- Carries a robot's wrist head between two cheeks and houses both wrist motors. 300 a year.
- Datum: wrist centre; x along the bend axis, y back.
- Forearm tube at y 365: spigot 51.96 x 4; ten M6 threads on a 74 mm circle (12 pitches, the two on the x axis empty), outside diameter 106. A 4 mm dowel at x 47 stands 5 mm out of it.
- Head: 128 wide, turns ±130°; its nose then reaches back to y 101.
- Left, on the bend axis: reducer with 72 mm body and 92 mm flange, seat at x -81, eight M4 on 82. Right: bearing 55 x 72 x 9 from x 66.
- Motors, 60 mm square, 112 long: y 162.3 with shaft left, seat x -85; y 232.5 with shaft right, seat x 78. They are plugged in after fitting. Each hangs on a plate, 72 x 94 x 4, that lies on the outside of its cheek on four M4 at 50 x 80 and slides 2 mm each way to tension the belt.
- Belts run outside both cheeks under covers.
- Zeroing cartridge, M6, in the left cheek's rim, 30° above the front and leaning 45° toward the head: at zero its sprung pin drops into a notch in the head's flank.
- Inside, on the rear flange: a harness bracket on two M4 at x 34, 14 mm apart, and an M5 earth screw at x -37.
- Height limit 160.
- Torque about y: 210 N m peak. Mass counts.

This is a hollow, branching shape with many seats, so it is sand-cast on cores in A356, aged to T6 for its threads, and milled. Walls are about 6 mm.

The gap is 134 mm, which leaves 3 mm on each side of the head. The crotch lies at y 121, 20 mm behind the nose at full bend. The cheeks are 134 mm high, and each motor slides in through a window in its own cheek.

No screw can be driven from outside at the slim rear end. The ten M6 screws therefore go in from inside, through a 90 mm hole in the crotch; their heads span 84 mm. At 9 kN each and 0.15 friction they hold 10 × 9 × 0.15 × 37 = 500 N m against 210.

Openings of 84 x 52 mm, one below and one above, let fingers reach the motors' plugs. The left cheek is sunk 10 mm for the bend motor's plate and the reducer's flange. The motor so sits deeper and its belt runs closer in, just outside the rim, which keeps that side narrow.

The model, in build123d:

```python
"""Wrist fork."""

import math
from functools import cache
from typing import NamedTuple
from build123d import *

RIGHT, LEFT, REAR, FRONT, UP, DOWN = (1, 0, 0), (-1, 0, 0), (0, 1, 0), (0, -1, 0), (0, 0, 1), (0, 0, -1)
PLUG, UNION = 14, 20  # grease plugs, DIN 908 M14 x 1.5; a bulkhead union, M20 x 1.5
PITCH = {3: 0.5, 4: 0.7, 5: 0.8, 6: 1.0, 8: 1.25, 10: 1.5, 12: 1.75, PLUG: 1.5, UNION: 1.5}
TAP_DRILL = {3: 2.5, 4: 3.3, 5: 4.2, 6: 5.0, 8: 6.8, 10: 8.5, 12: 10.2, PLUG: 12.5, UNION: 18.5}
CLEAR = {3: 3.4, 4: 4.5, 5: 5.5, 6: 6.6, 8: 9, 10: 11, 12: 13.5, 16: 18}
DRAFT = 1.0
LEAD = 0.8
EDGE = 0.5
TIGHT = 0.02
DRILL_POINT = 140
PIN_PLAY = 0.1


def facing(way, x=0.0, y=0.0, z=0.0):
    """The plane through a point whose normal is that way."""
    return Plane((x, y, z), x_dir=REAR if way[0] else RIGHT, z_dir=way)


def polar(r, angle):
    return r * math.cos(math.radians(angle)), r * math.sin(math.radians(angle))


def circle_of(count, pcd, start=0.0):
    return [polar(pcd / 2, start + 360 * k / count) for k in range(count)]


def corners(u, v, at=(0, 0)):
    return [(at[0] + a * u, at[1] + b * v) for a, b in ((1, 1), (-1, 1), (-1, -1), (1, -1))]


class Holes(NamedTuple):
    """A pattern of like holes in a face. kind: through, tapped (blind), tapped through, reamed (blind), reamed through or flat."""

    face: Plane
    points: list
    d: float
    depth: float
    kind: str = "through"

    @property
    def drilled(self):
        """Diameter and full-diameter depth of the drilled hole."""
        if self.kind.startswith("tapped"):
            return TAP_DRILL[self.d], self.depth + 3 * PITCH[self.d] * (self.kind == "tapped")
        if self.kind.startswith("reamed"):
            return round(self.d - (0.2 if self.d < 13 else 0.5), 1), self.depth + (self.kind == "reamed")
        return self.d, self.depth

    def places(self, link=Location(), lift=0.0):
        return [link * self.face.location * Pos(u, v, lift) for u, v in self.points]

    def threads(self):
        ends = [[list(self.face.from_local_coords((u, v, w))) for w in (0, -self.depth)] for u, v in self.points]
        return [{"male": False, "d": self.d, "pitch": PITCH[self.d], "from": a, "to": b} for a, b in ends]


class Bore(NamedTuple):
    """Stepped seats under a face: (diameter, depth) each; those under fits have a lead-in, and are H7 but for the head bearing's, a press fit."""

    face: Plane
    steps: list
    fits: tuple = ()


class StrainWave(NamedTuple):
    """A strain wave gear unit: its case seats on z = 0, and its output looks up. Flange and body: (diameter, from, to)."""

    flange: tuple
    body: tuple
    output: tuple
    case_screws: tuple
    output_screws: tuple
    shaft_d: float
    ratio: float
    bore: float = 0

    @property
    def case_points(self):
        return circle_of(*self.case_screws[:2], 180 / self.case_screws[0])

    @property
    def output_holes(self):
        return Holes(facing(UP, z=self.output[1]), circle_of(*self.output_screws[:2], 180 / self.output_screws[0]), *self.output_screws[2:], "tapped through")

    @property
    def pin_hole(self):
        """It has play: the dowel is pressed into the link, on the bench, so that no pressing force goes through the unit."""
        seat = dowel_seat(facing(UP, z=self.output[1]), (self.output_screws[1] / 2, 0), WRIST_DOWEL)
        return dowel_room(seat.face, seat, WRIST_DOWEL)

    def pin_seat(self, face):
        """The dowel's seat in that face of the link which lies on the output."""
        return dowel_seat(face, self.pin_hole.points[0], WRIST_DOWEL)._replace(kind="reamed")


def dowel_seat(face, at, pin):
    """The hole that a clocking dowel is pressed into, half of its length."""
    return Holes(face, [at], pin[0] - TIGHT, pin[1] / 2, "flat")


def dowel_room(face, seat, pin):
    """The hole that goes over that dowel."""
    return Holes(face, seat.points, pin[0] + PIN_PLAY, pin[1] / 2 + 1, "flat")


FOREARM = 750
BEND_UNIT = StrainWave((92, -14, 0), (72, -14, 33), (56, 41), (8, 82, 4), (6, 42, 5, 11), 15, 50)
HEAD_BEARING = (55, 72, 9)
WRIST_DOWEL = (4, 10)
BELT_PITCH = 5
SMALL_TEETH = 20
LARGE_TEETH = 30
BEND_BELT = 450
FLANGE_BELT = 565


def centres(belt, small, large):
    free = (belt - BELT_PITCH * (small + large) / 2) / 4
    return free + math.sqrt(free**2 - (BELT_PITCH * (large - small) / math.pi) ** 2 / 8)


ANCHOR, ANCHOR_SCREWS = (26, 7, 20, 25), [(0, 7), (0, -7)]  # harness bracket: width, tail, foot, leg
WRIST_BUNDLE = (8.5, 9)
BARREL_FRONT = -160
FORK_LEFT = -95
FORK_RIGHT = 78
FORK_R = 67
FORK_GAP = 67
FORK_LONG, FORK_REAR, FORK_CROTCH, FORK_FLANGE, FORK_SPIGOT, FORK_NECK_R = 240, 365, 122, 14, 52, 55
FORK_TAPER = [(215, -91, 74, 65.5, 4.6), (242, -91, 74, 65.5, 4.6), (269, -89, 74, 65.5, 4.2), (296, -83, 72, 64, 3.3), (323, -70, 65, 60, 2.5), (350, -53, 53, 53, 2)]  # y, left, right, half height, fullness
FORK_WALL, FORK_ROOM = 6, (-77, 70, 61, 22)  # left, right, half height, corner
HAND_HOLE, CROTCH_WALL = 90, 7  # for the driver of the fork's screws
FORK_THROAT = [(100, FORK_CROTCH - 1 + CROTCH_WALL), (100, 262, 30), (58, 324, 20), (HAND_HOLE / 2, 342, 6), (HAND_HOLE / 2, FORK_REAR - FORK_FLANGE)]  # r, y, radius
BELT_ROOM, MOTOR_WINDOW, PLUG_NOTCH = (55, 10), 67, (22, 44)
BEND_MOTOR_AT, FLANGE_MOTOR_AT = centres(BEND_BELT, SMALL_TEETH, LARGE_TEETH), centres(FLANGE_BELT, SMALL_TEETH, SMALL_TEETH)
BEND_SEAT, BEND_MOTOR_SEAT = FORK_LEFT - BEND_UNIT.flange[1], FORK_LEFT + BELT_ROOM[1]
PLATE_SLOTS = (25, 40)
BEND_BORE = Bore(facing(LEFT, BEND_MOTOR_SEAT), [(94, BEND_SEAT - BEND_MOTOR_SEAT), (BEND_UNIT.body[0], -FORK_GAP - BEND_MOTOR_SEAT)], (1,))
CHEEK_BORE = Bore(facing(RIGHT, FORK_RIGHT), [(HEAD_BEARING[1] - TIGHT, FORK_RIGHT - FORK_GAP + EDGE)], (0,))
FORK_BORE = Bore(facing(REAR, y=FORK_REAR), [(FORK_SPIGOT, FORK_FLANGE)], (0,))
BEND_CASE_TAPS = Holes(facing(LEFT, BEND_SEAT), BEND_UNIT.case_points, 4, -FORK_GAP - BEND_SEAT, "tapped through")
PLATE_TAPS = [Holes(facing(way, x, y), corners(*PLATE_SLOTS), 4, 9, "tapped through") for way, x, y in ((LEFT, BEND_MOTOR_SEAT, BEND_MOTOR_AT), (RIGHT, FORK_RIGHT, FLANGE_MOTOR_AT))]
HATCH = (105, 65, 7)
HATCH_WINDOW = (84, 52, 8)
HATCH_FRAME = 9
HATCH_TAPS = [Holes(facing(way, x, y, way[2] * (FORK_R - 3)), corners(47, 22), 4, HATCH_FRAME, "tapped through") for way, x, y in ((DOWN, -17, 166), (UP, 10, 226))]
LID_R, LID_MIDDLE = FORK_R - 5.5, 132
LID_POINTS = [polar(LID_R, 135), polar(LID_R, 225), (LID_MIDDLE, -LID_R), *[(FORK_LONG + polar(LID_R, a)[0], polar(LID_R, a)[1]) for a in (-45, 45)], (LID_MIDDLE, LID_R)]
LID_TAPS = [Holes(facing(way, x), LID_POINTS, 4, 12.5, "tapped") for way, x in ((LEFT, FORK_LEFT), (RIGHT, FORK_RIGHT))]
FORK_HOLES = Holes(FORK_BORE.face, [p for k, p in enumerate(circle_of(12, 74)) if k % 6], CLEAR[6], FORK_FLANGE)  # their screws go in from inside the fork
WRIST_BUNDLE_AT, FLANGE_BACK = 5, facing(FRONT, y=FORK_REAR - FORK_FLANGE)
FORK_ANCHOR_TAPS = Holes(FLANGE_BACK, [(WRIST_BUNDLE_AT + WRIST_BUNDLE[1] + ANCHOR[2], v) for _, v in ANCHOR_SCREWS], 4, FORK_FLANGE, "tapped through")
FORK_EARTH_TAP = Holes(FLANGE_BACK, [(-37, 0)], 5, FORK_FLANGE, "tapped through")
GAUGE_ANGLE = 150
GAUGE_LEAN = 45
GAUGE_X = -79
GAUGE_OUT = Vector(0, *polar(1, GAUGE_ANGLE))
GAUGE_WAY = GAUGE_OUT * math.cos(math.radians(GAUGE_LEAN)) + Vector(LEFT) * math.sin(math.radians(GAUGE_LEAN))
GAUGE_SEAT = Holes(Plane(GAUGE_OUT * FORK_R + (GAUGE_X, 0, 0) + GAUGE_WAY * 7, z_dir=GAUGE_WAY), [(0, 0)], 13, 14, "flat")
GAUGE_TAP = Holes(GAUGE_SEAT.face.offset(-GAUGE_SEAT.depth), [(0, 0)], 6, 13, "tapped through")
ROOT_GAP = 3
TIP_FLANGE = 14
TUBE_LONG = FOREARM - FORK_REAR + BARREL_FRONT - ROOT_GAP
TIP_TAPS = Holes(facing(UP, z=TUBE_LONG), FORK_HOLES.points, 6, TIP_FLANGE, "tapped through")
TIP_PIN_HOLE = dowel_seat(TIP_TAPS.face, (47, 0), WRIST_DOWEL)._replace(kind="reamed")
FORK_PIN_HOLE = dowel_room(FORK_BORE.face, TIP_PIN_HOLE, WRIST_DOWEL)


def outline(points):
    """A face through (u, v) corners; (u, v, radius) rounds that corner."""
    spots, runs = [Vector(*p[:2]) for p in points], []
    for k, p in enumerate(points):
        here = spots[k]
        if len(p) < 3:
            runs.append([here])
            continue
        a, b = (spots[k - 1] - here).normalized(), (spots[(k + 1) % len(spots)] - here).normalized()
        half = math.acos(a.dot(b)) / 2
        runs.append([here + a * (p[2] / math.tan(half)), here + (a + b).normalized() * (p[2] / math.sin(half) - p[2]), here + b * (p[2] / math.tan(half))])
    edges = []
    for run, after in zip(runs, runs[1:] + runs[:1]):
        if len(run) == 3:
            edges.append(Edge.make_three_point_arc(*run))
        if (run[-1] - after[0]).length > 1e-6:
            edges.append(Edge.make_line(run[-1], after[0]))
    return upward(Face(Wire(edges)))


def upward(face):
    return face if face.normal_at().Z > 0 else -face


def panel(u0, u1, v0, v1, r=0.0):
    return outline([(*p, r) if r else p for p in ((u0, v0), (u1, v0), (u1, v1), (u0, v1))])


def centred(wide, high, r=0.0, at=(0, 0)):
    return panel(at[0] - wide / 2, at[0] + wide / 2, at[1] - high / 2, at[1] + high / 2, r)


def wrap(a, ra, b, rb):
    """The face inside a band that is drawn round two circles."""
    a, b = Vector(*a), Vector(*b)
    along = math.degrees(math.atan2(b.Y - a.Y, b.X - a.X))
    spread = math.degrees(math.acos((ra - rb) / (b - a).length))
    first, second = [a + polar(ra, along + t) for t in (spread, 180, -spread)], [b + polar(rb, along + t) for t in (-spread, 0, spread)]
    return upward(Face(Wire([Edge.make_three_point_arc(*first), Edge.make_line(first[2], second[0]), Edge.make_three_point_arc(*second), Edge.make_line(second[2], first[0])])))


def blended(faces, r):
    """The faces as one, with the corners where they meet rounded."""
    whole = faces[0].fuse(*faces[1:]).clean().faces()[0]
    kinks = []
    for vertex in whole.vertices():
        ways = [e.tangent_at(Vector(vertex)) for e in whole.edges() if any((Vector(v) - Vector(vertex)).length < 1e-5 for v in e.vertices())]
        kinks += [vertex] * (len(ways) == 2 and abs(ways[0].dot(ways[1])) < 0.999)
    return upward(whole.fillet_2d(r, kinks))


def prism(sketch, plane, start, end, taper=0.0, mode=Mode.ADD):
    """Extrudes the sketch from start to end along the plane's normal; its sides lean in by the taper."""
    way = plane.z_dir * math.copysign(1, end - start)
    solid = extrude(plane.offset(start) * sketch, amount=abs(end - start), dir=way, mode=Mode.PRIVATE).solid()
    if taper:
        sides = [f for f in solid.faces() if abs(f.normal_at().dot(way)) < 0.5]
        solid = solid.draft(sides, Plane(plane.offset(start).origin, z_dir=way), taper)
    if mode != Mode.PRIVATE:
        add(solid, mode=mode)
    return solid


def spun(points, plane=Plane.XY, mode=Mode.ADD):
    """Revolves (r, z) corners about the plane's normal."""
    return revolve(Plane(plane.origin, plane.x_dir, -plane.y_dir) * outline(points), Axis(plane.origin, plane.z_dir), mode=mode)


def ring(outer, inner, start, end, plane=Plane.XY, mode=Mode.ADD):
    return spun([(inner / 2, start), (outer / 2, start), (outer / 2, end), (inner / 2, end)], plane, mode)


def drill(*patterns):
    for holes in patterns:
        r, (d, deep) = holes.d / 2, holes.drilled
        points = [(0, 0.5), (r, 0.5), (r, -holes.depth)]
        if holes.kind in ("tapped", "reamed"):
            points += [(d / 2, -holes.depth), (d / 2, -deep), (0, -deep - d / 2 / math.tan(math.radians(DRILL_POINT / 2)))]
        else:
            points += [(0, -holes.depth)]
        cutter = spun(points, mode=Mode.PRIVATE)
        add([place * cutter for place in holes.places()], mode=Mode.SUBTRACT)


def bore(*bores):
    for seat in bores:
        points, top = [(0, 0)], 0
        for k, (d, depth) in enumerate(seat.steps):
            points += [(d / 2 + LEAD, -top), (d / 2, -top - LEAD)] if k in seat.fits else [(d / 2, -top)]
            points, top = points + [(d / 2, -depth)], depth
        spun(points + [(0, -top)], seat.face, Mode.SUBTRACT)


def oval(y, left, right, high, fullness):
    """A section of the forearm across y: 2 is an ellipse, 5 nearly square; both halves lean in by twice the draft."""
    middle, half, lean, edges = (left + right) / 2, (right - left) / 2, high * math.tan(math.radians(2 * DRAFT)), []
    for way in (1, -1):
        points = []
        for k in range(13):
            c, s = polar(1, 15 * k)
            reach = (abs(c) ** fullness + abs(s) ** fullness) ** (-1 / fullness)
            points.append((middle + (half - lean * s * reach) * c * reach, y, way * high * s * reach * (0 < k < 12)))
        ends = [Vector(-lean, 0, s * way * high) * math.radians(15) for s in (1, -1)]
        edges.append(Edge.make_spline(points, ends, parameters=list(range(13)), scale=False))
    return Face(Wire(edges))


SIDE_VIEW = Plane.YZ
END_VIEW = facing(REAR)


def cheek_outline(r=FORK_R):
    return wrap((0, 0), r, (FORK_LONG, 0), r)


@cache
def fork_skin():
    with BuildPart() as skin:
        prism(cheek_outline(), SIDE_VIEW, FORK_LEFT, FORK_RIGHT)
        gap = panel(-FORK_GAP, FORK_GAP, -2 * FORK_R, FORK_CROTCH - 1, 6)
        for way in (1, -1):
            prism(gap, Plane.XY, 0, way * (FORK_R + 1), -DRAFT, Mode.SUBTRACT)
        loft([oval(*row) for row in FORK_TAPER])
        ring(2 * FORK_NECK_R, 0, FORK_REAR - 2 * FORK_FLANGE, FORK_REAR, END_VIEW)
    return skin.part


def motor_window(y):
    return blended([centred(MOTOR_WINDOW, MOTOR_WINDOW, 0, (y, 0)), centred(PLUG_NOTCH[0], 2 * PLUG_NOTCH[1], 0, (y, 0))], 3)


@cache
def fork_room():
    with BuildPart() as room:
        left, right, high, corner = FORK_ROOM
        start, end = FORK_THROAT[0][1], FORK_THROAT[-1][1]
        prism(cheek_outline(FORK_R - FORK_WALL + 0.5), SIDE_VIEW, FORK_LEFT, FORK_RIGHT)
        loft([oval(y, x0 + FORK_WALL, x1 - FORK_WALL, z - FORK_WALL, fullness) for y, x0, x1, z, fullness in FORK_TAPER])
        ring(2 * FORK_NECK_R, 0, FORK_THROAT[-2][1], end + 1, END_VIEW)
        prism(panel(left, right, -high, high, corner), END_VIEW, start, FORK_REAR, mode=Mode.INTERSECT)
        spun([(0, start), *FORK_THROAT, (0, end)], END_VIEW, Mode.INTERSECT)
        for taps in HATCH_TAPS:
            prism(centred(HATCH[0] + 8, HATCH[1] + 8, HATCH[2]), taps.face, -HATCH_FRAME, 3, mode=Mode.SUBTRACT)
            prism(centred(*HATCH_WINDOW), taps.face, -HATCH_FRAME - 1, 3)
        ring(HAND_HOLE, 0, FORK_CROTCH - 2, start + 1, END_VIEW)
        for x0, x1, y in ((FORK_LEFT - 1, -60, BEND_MOTOR_AT), (55, FORK_RIGHT + 1, FLANGE_MOTOR_AT)):
            prism(motor_window(y), SIDE_VIEW, x0, x1)
    return room.part


def hatch_seat():
    return centred(HATCH[0] + 1, HATCH[1] + 1, HATCH[2])


with BuildPart() as fork:
    add(fork_skin())
    add(fork_room(), mode=Mode.SUBTRACT)
    prism(cheek_outline(BELT_ROOM[0]), SIDE_VIEW, FORK_LEFT, BEND_MOTOR_SEAT, mode=Mode.SUBTRACT)
    for taps in HATCH_TAPS:
        prism(hatch_seat(), taps.face, 0, 5, mode=Mode.SUBTRACT)
    bore(BEND_BORE, CHEEK_BORE, FORK_BORE)
    drill(BEND_CASE_TAPS, *PLATE_TAPS, *LID_TAPS, *HATCH_TAPS, FORK_HOLES, FORK_PIN_HOLE, FORK_ANCHOR_TAPS, FORK_EARTH_TAP, GAUGE_SEAT, GAUGE_TAP)

result = fork.part
```
